A small camera drone carries a tail light under its roof. This part fills the opening in the roof and spreads the light of two white LEDs into an even glow.

- Opening, measured back from its front point on the centre line: 7.0 mm wide at 2.5 mm, 5.2 mm wide at 22.9 mm, closing to a point at 25.1 mm.
- The roof has a flat seat on its inside round the opening, sloping 12° down toward the tail. The roof's outer face lies about 2.3 mm above that seat.
- The seat is 1.7 mm wide all round the opening.
- The LED board is level. Its top lies about 5 mm below the front of the seat. It reaches only from 0.5 to 7.5 mm behind the opening's front point.
- The part goes in from inside and must not be pushed out through the roof.
- Dry use, 0 to 40 °C, with knocks from drops.
- 100,000 a year.

The strip has to scatter light, fill a tapered hole neatly and stay in from below. Milky PC does the scattering and takes knocks. Injection moulding gives the pointed outline directly.

The body follows the opening with 0.08 mm of gap all round at the seat and 0.12 mm at the roof's outer face, so no bright line of bare light shows at the edge. A flange 1 mm thick runs 1.5 mm beyond the body and bears on the sloping seat. It stops the strip from passing through the roof, gives the glue its area and stays within the seat.

The top is a low ridge, 2.8 mm above the seat in the middle, so it stands about half a millimetre proud of the roof. The strip is hollow from below up to 1.3 mm above the seat. This leaves side walls of 1.1 mm and a roof of 1.2 to 1.5 mm, even enough to cool without sink marks.

Two LEDs under its first 7.5 mm would not make the strip glow evenly: 20 mm behind the front point the hollow's ceiling would get less than a hundredth of the direct light that it gets above them. So the LED board's designer is asked for a board 24 mm long, 7 mm wide and 0.8 mm thick, glued to the flange's underside, with nine LEDs 0.6 mm high and 2.5 mm apart along its middle in place of the two. The battery passes 0.6 mm below the board's tail end, so the leads are soldered on underneath at the front.

The ceiling then lies 2.3 - 0.6 = 1.7 mm above the LEDs. Midway between two, each gives it 1 / (1 + (1.25 / 1.7)²)² = 0.42 of the direct light that it gives straight above. With the LEDs further off, that makes 0.91 against 1.23 above an LED, or three quarters, and the milky PC blurs the rest. The row is 20 mm long, so the last 2 mm or so at each point stay dimmer.

Upright walls would drag in the mould, which parts at the flange's underside. So the sides of body and flange lean in toward the top, and the hollow's walls out toward the bottom, by 1°. That moves them by 0.05 mm at most.

The part in CadQuery (millimetres):

```python
"""Light strip. The tail lies toward -y and z points up; the opening's front point is at y = -35.5, where the seat is at z = 30.15."""

import math
import cadquery as cq

STRIP = [(0, -35.5), (3.5, -38), (2.6, -58.4), (0, -60.6)]
STRIP_SEAT = cq.Plane((0, -37.6, 29.7), (1, 0, 0), (0, -0.214, 1))
DRAFT = 1.0


def slope(degrees):
    return math.tan(math.radians(degrees))


def both_sides(half):
    """A whole outline, anticlockwise, from its right half given front to back."""
    return half[::-1] + [(-x, y) for x, y in half if x]


def inset(outline, by):
    """An anticlockwise outline moved inward."""
    points, moved = [cq.Vector(x, y, 0) for x, y in outline], []
    for k, p in enumerate(points):
        a, b = (p - points[k - 1]).normalized(), (points[(k + 1) % len(points)] - p).normalized()
        step = cq.Vector(-a.y - b.y, a.x + b.x, 0) * (by / (1 + a.dot(b)))
        moved.append((p.x + step.x, p.y + step.y))
    return moved


def skin(lower, upper):
    """A faceted solid between two flat outlines of as many corners each."""
    sides = [
        [lower[k - 1], lower[k], upper[k], upper[k - 1]]
        for k in range(len(lower))
    ]
    faces = [
        cq.Face.makeFromWires(cq.Wire.makePolygon(points, close=True))
        for points in [lower, upper, *sides]
    ]
    return cq.Workplane(obj=cq.Solid.makeSolid(cq.Shell.makeShell(faces)))


def upright(outline):
    """A solid that has this outline on the sloping seat and runs from 5 under it to 5 over it, narrowing toward the top by the draft."""
    origin, normal, levels = STRIP_SEAT.origin, STRIP_SEAT.zDir, []
    for rise in (-5, 5):
        plan = inset(outline, rise * slope(DRAFT))
        levels.append([(x, y, origin.z - (y - origin.y) * normal.y / normal.z + rise) for x, y in plan])
    return skin(*levels)


def layer(bottom, top):
    """A wide slab between two heights over the seat, square to it."""
    return cq.Workplane(STRIP_SEAT).workplane(offset=bottom).rect(80, 80).extrude(top - bottom)


outline = inset(both_sides(STRIP), 0.08)
strip = (
    cq.Workplane(cq.Plane(STRIP_SEAT.origin, (1, 0, 0), STRIP_SEAT.yDir * -1))
    .polyline([(-5, -1), (5, -1), (5, 2.1), (0, 2.8), (-5, 2.1)])
    .close()
    .extrude(30, both=True)
    .intersect(upright(outline))
)
flange = upright(inset(outline, -1.5)).intersect(layer(-1, 0))
strip = strip.union(flange)  # the LED board is glued under it
strip = strip.cut(upright(inset(outline, 1.1)).intersect(layer(-10, 1.3)))

result = strip
```
